We need the right-hand floor rail of a vacuum pump's base. Lengths run back from its front end, widths outward from its inner face, heights up from the floor.

- Two cross members, 75 high, butt against the inner face at lengths 0 to 40 and 284 to 324.
- Two motor supports lie across the top, at height 75, over lengths 406.5 to 506.5 and 539 to 639.
- Two tank feet stand on the top, each with an M8 bolt 25 out, at lengths 16 and 308.
- The starter's plate lies on the inner face, with M8 bolts at lengths 364 and 390, height 37.5.

The user may anchor the rail to the floor. On an uneven floor, let it carry the whole 137 kg, resting on its ends alone. It stands indoors, with some oil and water about. 600 a year.

The rail must give a flat inner face, a level top and room for nuts, so I saw it from 75 x 40 x 5 mm S235 channel, 639 mm long. Its back faces inward: cross members and starter plate meet it flat. The flanges point outward, so a spanner reaches every nut from the open side.

The worst case is 137 x 9.81 = 1,340 N at mid-length, close to a foot's bolt hole. With that hole taken out of the top flange, the section modulus is about 13,700 mm³, and the stress 1,340 x 639 / 4 / 13,700 = 16 MPa. S235 yields at 235 MPa.

M8 bolts get 9 mm holes, two in the top flange and two in the web. Two 12 mm holes in the lower flange, 87 and 517 mm from the front, take floor anchors. The flanges' front corners are rounded to 6 mm.

The model, in FreeCAD:

```python
"""Right rail. x runs outward from its inner face, z up from the floor, and y back from a point 162 behind its front end."""

import FreeCAD as App
import Part
from FreeCAD import Vector

CLEAR = {4: 4.5, 5: 5.5, 6: 6.6, 8: 9, 10: 11}
TANK_W = 240
FOOT_HOLE = 26
FOOT_X = (-82, 116)
FOOT_BOLT_Y = TANK_W / 2 + FOOT_HOLE
BASE_H, FLANGE, WEB = 75, 40, 5  # parallel flanges without root radii
RIGHT_RAIL_X = 91
BASE_FRONT = -162
BASE_BACK = 477
RIGHT_CORNER = 6
ANCHOR_D, ANCHOR_OUT, ANCHOR_Y = 12, 26, (-75, 355)
STARTER_Y = 215
STARTER_BOLT = 13
YZ = App.Placement(Vector(0, 0, 0), App.Rotation(Vector(1, 1, 1), 120))


def face_up(z):
    return App.Placement(Vector(0, 0, z), App.Rotation())


def drill(shape, plane, places, d, depth):
    """Holes into the face at plane; a negative depth goes in from underneath."""
    direction = plane.Rotation.multVec(Vector(0, 0, -1 if depth > 0 else 1))
    for u, v in places:
        start = plane.multVec(Vector(u, v, 0))
        shape = shape.cut(Part.makeCylinder(d / 2, abs(depth), start, direction))
    return shape


def channel(y, width=BASE_H):
    """The channel's section at y, with 40 flanges and its back at x = 0."""
    points = [(0, 0), (FLANGE, 0), (FLANGE, WEB), (WEB, WEB), (WEB, width - WEB), (FLANGE, width - WEB), (FLANGE, width), (0, width), (0, 0)]
    return Part.Face(Part.makePolygon([Vector(x, y, z) for x, z in points]))


RAIL_FEET = [(FOOT_X[1] - RIGHT_RAIL_X, s * FOOT_BOLT_Y) for s in (-1, 1)]
RAIL_STARTER = [(STARTER_Y + s * STARTER_BOLT, BASE_H / 2) for s in (-1, 1)]


def anchors():
    return [(ANCHOR_OUT, y) for y in ANCHOR_Y]


def make_rail(corner):
    rail = channel(BASE_FRONT).extrude(Vector(0, BASE_BACK - BASE_FRONT, 0))
    tips = [e for e in rail.Edges
            if abs(e.CenterOfMass.x - FLANGE) < 0.01 and abs(e.CenterOfMass.y - BASE_FRONT) < 0.01]
    rail = rail.makeFillet(corner, tips)
    return drill(rail, face_up(WEB), anchors(), ANCHOR_D, WEB)


rail = make_rail(RIGHT_CORNER)
rail = drill(rail, face_up(BASE_H), RAIL_FEET, CLEAR[8], WEB)
rail = drill(rail, YZ, RAIL_STARTER, CLEAR[8], -WEB)

result = rail
Part.show(result)
```
